Design the shell between a prosthetic wrist joint and its hook. Zero is the joint's flange, 57.6 mm across, from which a male M55 × 1 thread stands 5.5 mm.

At the far end, up to 55 mm away, hooks screw in with a standard 1/2-20 UNF stud that needs about 10 mm of thread. A 26 mm lock ring then clamps on the end face. A 3.2 mm gas tube comes up the middle, lies in a slack loop inside so that it can be drawn out when hooks are changed, and leaves through an eyelet (4.5 mm, 5 mm long) 17 mm off the axis. Seen from the hook, the eyelet stands 49° clockwise from the middle of the stop groove in the back of the joint's flange.

The worst load is 111 N across the hook, 67 mm beyond the end face. The fitter must be able to unscrew the shell with a 4 mm pin spanner, 22 mm span. It is worn at the end of the arm, so every gram counts. Fifty a year.

Weight far from the elbow costs lift, so this is a thin shell with metal only where the threads need it. I turn it from 6061-T6 bar in two chuckings and tap it for the hook.

The outside falls from 58 to 55 mm over 51.5 mm and ends in a 9 mm radius. The wall is at least 1.3 mm over the M55 thread and about 1.8 mm beyond. That leaves a clear chamber for the tube's loop.

The stud gets a boss 20 mm across and 10 mm long. Around it the end is hollowed to a 5 mm web, which is also the eyelet's length. At the stud the load makes 111 × 67 = 7.4 N m, which ten millimetres of thread and the clamped lock ring take together.

Two 4 mm holes, 3 mm deep, serve the pin spanner. The eyelet's hole is drilled with the shell screwed home, so that it lands in the right place.

The part in CadQuery (millimetres):

```python
"""Wrist housing. z runs toward the hook, and the joint's flange, the brief's zero, lies at z = 186.5."""

import cadquery as cq

HOUSING_D, HOUSING_NOSE_D, HOUSING_S, NOSE_R = 58, 55, (186.5, 238), 9
HOUSING_THREAD, HOUSING_THREAD_LENGTH, HOUSING_END, HOUSING_WEB = 55, 5.5, 10, 5  # M55 x 1
SPANNER_SPAN, SPANNER_PIN, SPANNER_DEPTH = 22, 4, 3  # face spanners part housing and spindle
HOOK_STUD = 12.7
EYELET_D = 4.5
INLET = (15.5, 7)
DRILL_POINT = 0.3  # height of a 118 degree point, in diameters


def turned(outside):
    """Revolves (diameter, z) corners, rising or falling in z, about the z axis."""
    corners = [(0, outside[0][1]), *((d / 2, z) for d, z in outside), (0, outside[-1][1])]
    return cq.Workplane("XZ").polyline(corners).close().revolve(360, (0, 0, 0), (0, 1, 0))


SPINDLE_END = HOUSING_S[0] + HOUSING_THREAD_LENGTH
HOUSING_FLOOR = HOUSING_S[1] - HOUSING_END
HOUSING = [(HOUSING_D, HOUSING_S[0]), (HOUSING_NOSE_D, HOUSING_S[1])]
HOUSING_INSIDE = [(HOUSING_THREAD, HOUSING_S[0]), (HOUSING_THREAD, SPINDLE_END + 0.5), (HOUSING_THREAD - 1, SPINDLE_END + 0.5), (HOUSING_THREAD - 1, SPINDLE_END + 3),
                  (HOUSING_NOSE_D - 3, HOUSING_FLOOR)]


def housing_hollow():
    # saves weight round the threaded boss
    return (
        cq.Workplane("XY", origin=(0, 0, HOUSING_FLOOR))
        .circle(23)
        .circle(10)
        .extrude(HOUSING_END - HOUSING_WEB)
    )


def spanner_hole():
    """A drilled hole with its mouth on the end face, on the z axis."""
    return (
        cq.Workplane("XZ", origin=(0, 0, HOUSING_S[1]))
        .moveTo(0, 0)
        .lineTo(SPANNER_PIN / 2, 0)
        .lineTo(SPANNER_PIN / 2, -SPANNER_DEPTH)
        .lineTo(0, -SPANNER_DEPTH - DRILL_POINT * SPANNER_PIN)
        .close()
        .revolve(360, (0, 0, 0), (0, 1, 0))
    )


inside = turned(HOUSING_INSIDE).edges(">Z").fillet(3)

housing = (
    turned(HOUSING)
    .edges(">Z").fillet(NOSE_R)
    .cut(inside)
    .cut(housing_hollow())
    .faces(">Z").workplane(origin=(0, 0, HOUSING_S[1]))
    .hole(HOOK_STUD)
    .faces(">Z").workplane(origin=(0, 0, HOUSING_S[1]))
    .pushPoints([(INLET[1], -INLET[0])])  # marked out with the housing screwed home on its spindle
    .hole(EYELET_D + 0.1, HOUSING_WEB + 1)
)

for side in (1, -1):
    housing = housing.cut(spanner_hole().translate((side * SPANNER_SPAN / 2, 0, 0)))

result = housing
```
